The rotating outer shell of a drone motor holds the magnets and carries the propeller. Depths are measured down from the face on which the propeller stands.
- A steel magnet ring, 69.5 mm across, is bonded inside, from 10.5 to 34.5 mm deep. Its air gap to the stator is only 0.4 mm.
- A shaft with a ground seat of 11.03 mm goes in from above. Its 13 mm head rests on the propeller's face and takes the thrust.
- The propeller's hub is 33 mm across and has four M3 screws on a rectangle of 13 x 23 mm.
- The propeller's two M5 blade bolts, 30 mm from the axis on either side, reach down to 2.9 mm deep.
- The copper windings reach up to 8.5 mm deep and need cooling air.
- The fixed housing below begins 44 mm deep.
- Peak load is 90 N of lift and 2.8 N m at 5,900 rpm.
- Rain must run out.
- 1,800 a year.

With a 0.4 mm air gap, the magnets must run true to the shaft. That points to turning: the bore for the magnet ring and the bore for the shaft are cut in one chucking. 6061-T6 is light and machines well.

The shell is 72 mm outside and 69.6 mm inside, a wall of 1.2 mm. A step at 10.5 mm depth locates the ring. The rim ends at 40.5 mm, which leaves 3.5 mm to the housing.

The roof is 2 mm thick, with its underside at 7 mm, 1.5 mm above the windings. Its top, at 5 mm, clears the blade bolts by 2.1 mm. In the middle it thickens to a boss, 33 mm across and 7 mm deep. This gives the four M3 threads their length and the shaft an 11 mm press seat. Motor torque goes from shell to propeller through these screws, not through the shaft.

Six 12 mm holes in the roof let air through to the windings, and water drains at the open rim.

The part in build123d (millimetres):

```python
"""Bell. z runs up the motor's axis; the propeller's face lies at z = 63.5, so a depth below it is 63.5 - z."""

import math
from collections import namedtuple
from build123d import *

BELL_D, BELL_BORE, BELL_RIM, BELL_STEP, BELL_ROOF, BELL_TOP, BOSS_D, BOSS_TOP = 72, 69.6, 23, 53, 56.5, 58.5, 33, 63.5
VENTS, VENT_D, VENT_PCD = 6, 12, 48
SHAFT_SEAT = 11
PROP_SCREWS = (13, 23)
PITCH = {3: 0.5, 4: 0.7, 5: 0.8}
UP = (Align.CENTER, Align.CENTER, Align.MIN)
CUT = Mode.SUBTRACT
Z = Vector(0, 0, 1)
Drilling = namedtuple("Drilling", "at way d depth tapped blind", defaults=(False, False))


def polar(r, angle):
    return (r * math.cos(math.radians(angle)), r * math.sin(math.radians(angle)))


def circle_of(pcd, count=4, start=45):
    return [polar(pcd / 2, start + 360 * k / count) for k in range(count)]


def corners(size, x=0, y=0):
    return [(x + a * size[0] / 2, y + b * size[1] / 2) for a, b in ((1, 1), (-1, 1), (-1, -1), (1, -1))]


def turned(outside, inside=None, axis=Axis.Z, mode=Mode.ADD):
    """Revolves what lies between two contours of (diameter, place along the axis)."""
    inside = inside or [(0, outside[0][1]), (0, outside[-1][1])]
    with BuildSketch(Plane.XZ, mode=Mode.PRIVATE) as section:
        Polygon(*[(d / 2, s) if axis == Axis.Z else (s, -d / 2) for d, s in outside + inside[::-1]], align=None)
    revolve(section.sketch, axis, mode=mode)


def drill(holes):
    """Cuts the holes, each size as one pattern; under a blind thread the tap drill goes three pitches further."""
    patterns = {}
    for h in holes:
        patterns.setdefault((h.d, h.depth), []).append(Plane(h.at, z_dir=h.way))
        if h.tapped and h.blind:
            patterns.setdefault((h.d - PITCH[h.d], h.depth + 3 * PITCH[h.d]), []).append(Plane(h.at, z_dir=h.way))
    for (d, depth), spots in patterns.items():
        with Locations(spots):
            Cylinder(d / 2, depth, align=UP, mode=CUT)


def through(spots, d, top, depth=None, tapped=False):
    return [Drilling((x, y, top), -Z, d, depth or top, tapped) for x, y in spots]


BELL = ([(BELL_D, BELL_RIM), (BELL_D, BELL_TOP - 3), (BELL_D - 6, BELL_TOP), (BOSS_D, BELL_TOP), (BOSS_D, BOSS_TOP - 0.5), (BOSS_D - 1, BOSS_TOP)],
        [(BELL_BORE + 0.6, BELL_RIM), (BELL_BORE, BELL_RIM + 0.5), (BELL_BORE, BELL_STEP), (BELL_BORE - 3, BELL_STEP), (BELL_BORE - 6, BELL_ROOF),
         (SHAFT_SEAT, BELL_ROOF), (SHAFT_SEAT, BOSS_TOP - 0.5), (SHAFT_SEAT + 0.6, BOSS_TOP)])
BELL_HOLES = [*through(corners(PROP_SCREWS), 3, BOSS_TOP, BOSS_TOP - BELL_ROOF, True),
              *through(circle_of(VENT_PCD, VENTS, 0), VENT_D, BELL_TOP, BELL_TOP - BELL_ROOF)]

with BuildPart() as bell:
    turned(*BELL)
    drill(BELL_HOLES)

result = bell.part
```
